This nut holds the ceramic cartridge down in a basin tap. If it slackens, the tap leaks inside.

Take z = 0 at the top face of the tap's body, on the axis. The body has an M30 x 1 thread down to z = -8.5, and below that a 29 mm run-out to z = -10.5. The cartridge is 25 mm across up to its shoulder at z = -2; above it a 20 mm collar rises to z = 5, and the lever's post tilts inside that collar. Three rubber seals under the cartridge, 7.3 mm outside diameter, have to be squeezed 0.8 mm until the cartridge stands on its floor.

A cover cap then screws onto the same M30 x 1 thread above the body, from z = 0. Inside, it leaves 29 mm of width up to z = 7.5.

Water pressure reaches 8 bar. A fitter must be able to change the cartridge with an ordinary spanner. 5,000 a year.

Eight bar under three seals lifts the cartridge with only 3 x 42 mm² x 0.8 = 100 N, so thread strength decides little. Room does. I turn the nut from C360 brass tube, which cuts cleanly and doesn't rust in place.

The thread is 9.5 mm long. From z = -6.5 it gives 6.5 mm in the body and leaves 3 mm above for the cap. A 25.3 mm counterbore, 4.5 mm deep, takes the cartridge's top, and its step lands on the shoulder at z = -2. The bore above is 20.6 mm, just clear of the collar.

For the spanner a 24 mm hexagon stands 4 mm above the thread, up to z = 7. Its corners measure 27.7 mm, inside the cap's 29, and its flats leave 1.7 mm of wall over the bore. Both ends of the thread have 0.6 mm chamfers. The hexagon is milled after turning, and tumbling takes off the burrs.

The model, in CadQuery:

```python
"""Ring nut. Its threaded skirt goes down round the cartridge.
Here z = 0 is the nut's lower end, 6.5 mm below the top face of the tap's body.
CARTRIDGE_Z, SHOULDER_Z and NUT_Z are heights above the basin's deck, where that face is at 113."""

import math

import cadquery as cq

CERAMIC_CARTRIDGE_D = 25  # diameter
CERAMIC_CARTRIDGE_SHOULDER = 21  # height of the shoulder that the ring nut holds down
CARTRIDGE_Z = 90
CARTRIDGE_BORE = CERAMIC_CARTRIDGE_D + 0.3
SHOULDER_Z = CARTRIDGE_Z + CERAMIC_CARTRIDGE_SHOULDER
NUT_D = 30
NUT_Z = 106.5
NUT_THREAD = 9.5
NUT_H = 13.5
NUT_FLATS = 24
NUT_BORE = 20.6
NUT_CHAMFER = 0.6

hexagon = (
    cq.Workplane("XY")
    .polygon(6, NUT_FLATS / math.cos(math.pi / 6))
    .extrude(NUT_H)
)

nut = (
    cq.Workplane("XY")
    .circle(NUT_D / 2)
    .extrude(NUT_THREAD)
    .edges("%CIRCLE")
    .chamfer(NUT_CHAMFER)
    .union(hexagon)
    .faces("<Z")
    .workplane()
    .cboreHole(NUT_BORE, CARTRIDGE_BORE, SHOULDER_Z - NUT_Z)
)

result = nut
```
